We need one knob for four places on a laboratory wax station: the tank's lid, two loose well lids and a waste drawer.

- Pulls: 12.8 N at the tank lid, 4.3 N at a well lid, up to 4 N at the drawer. All act mainly along the knob's axis.
- Panels are 2, 6 and 1.2 mm thick, each with one 4.5 mm hole. An M4 screw comes through from behind and stands 6 to 6.8 mm proud of the panel's face.
- It is gripped with two or three gloved fingers, often waxy, for a few seconds at a time.
- It may stand up to 70 mm off its panel.
- The tank lid lies over wax that can be set to as much as 99 °C.
- It is wiped daily with 70 % ethanol and wax remover.
- 1,200 a year. Tooling for the whole station is limited to €10,000.

Waxy gloves slip on a plain cylinder, so the fingers need a rim to pull on. The knob flares from an 8 mm neck to a 26 mm crown, which leaves 9 mm of undercut all round. Both coves run smoothly into the neck, so a cloth reaches every surface.

At 1,200 a year a casting die would take a share of the €10,000, while turning needs none. Brass C360 cuts freely and takes chrome, which stands up to the daily wiping.

The M4 thread is 9 deep, so the longest screw, 6.8 in, can't bottom before it clamps the panel. The thread runs up through the neck and leaves a ring of 8 outside and 4 inside, 37.7 mm². A pull of 12.8 N gives 12.8 / 37.7 = 0.3 MPa there.

The foot is 18 across and the height 21. Brass takes on the tank lid's warmth, and the neck is too short to prevent it; comfort in a brief grip is to be tested. With the wax at 99 °C the knob may even burn, as bare metal does from about 55 °C in a grip of 10 s. Its warmth at that setting is to be measured before it is made; if it passes 55 °C, the knob must be turned from acetal instead.

The part in FreeCAD (millimetres):

```python
"""Knob."""

import FreeCAD as App
import Part
from FreeCAD import Vector

KNOB_D, KNOB_H, KNOB_RIM_Z, KNOB_FOOT_D, KNOB_NECK_D, KNOB_TAP = 26, 21, 17, 18, 8, 9


def tangent_arc(start, end, tangent):
    """Arc from start to end that leaves start along the unit vector tangent."""
    chord = end - start
    along = Vector(chord).normalize()
    half = tangent + along  # points from start to the middle of the arc
    middle = start + half * (chord.Length / 2 / half.dot(along))
    return Part.Arc(start, middle, end).toShape()


def knob_profile():
    """Radius against height, from the foot's edge over the neck to the crown."""
    foot, neck, rim = KNOB_FOOT_D / 2, KNOB_NECK_D / 2, KNOB_D / 2
    foot_top = Vector(foot, 0, 1.5)
    waist = Vector(neck, 0, 8)
    cove_end = Vector(neck + 3.5, 0, 13)
    rim_low = Vector(rim, 0, KNOB_RIM_Z - 0.5)
    rim_high = Vector(rim, 0, KNOB_RIM_Z + 0.5)
    cove = tangent_arc(waist, cove_end, Vector(0, 0, 1))
    return [
        Part.LineSegment(Vector(foot, 0, 0), foot_top).toShape(),
        tangent_arc(waist, foot_top, Vector(0, 0, -1)),
        cove,
        tangent_arc(cove_end, rim_low, cove.tangentAt(cove.LastParameter)),
        Part.LineSegment(rim_low, rim_high).toShape(),
        tangent_arc(Vector(0, 0, KNOB_H), rim_high, Vector(1, 0, 0)),
    ]


bore = Part.makePolygon([
    Vector(0, 0, KNOB_H),
    Vector(0, 0, KNOB_TAP),
    Vector(2, 0, KNOB_TAP),
    Vector(2, 0, 0),
    Vector(KNOB_FOOT_D / 2, 0, 0),
])  # M4
profile = Part.Face(Part.Wire(knob_profile() + bore.Edges))
knob = profile.revolve(Vector(0, 0, 0), Vector(0, 0, 1), 360)

result = knob
Part.show(result)
```
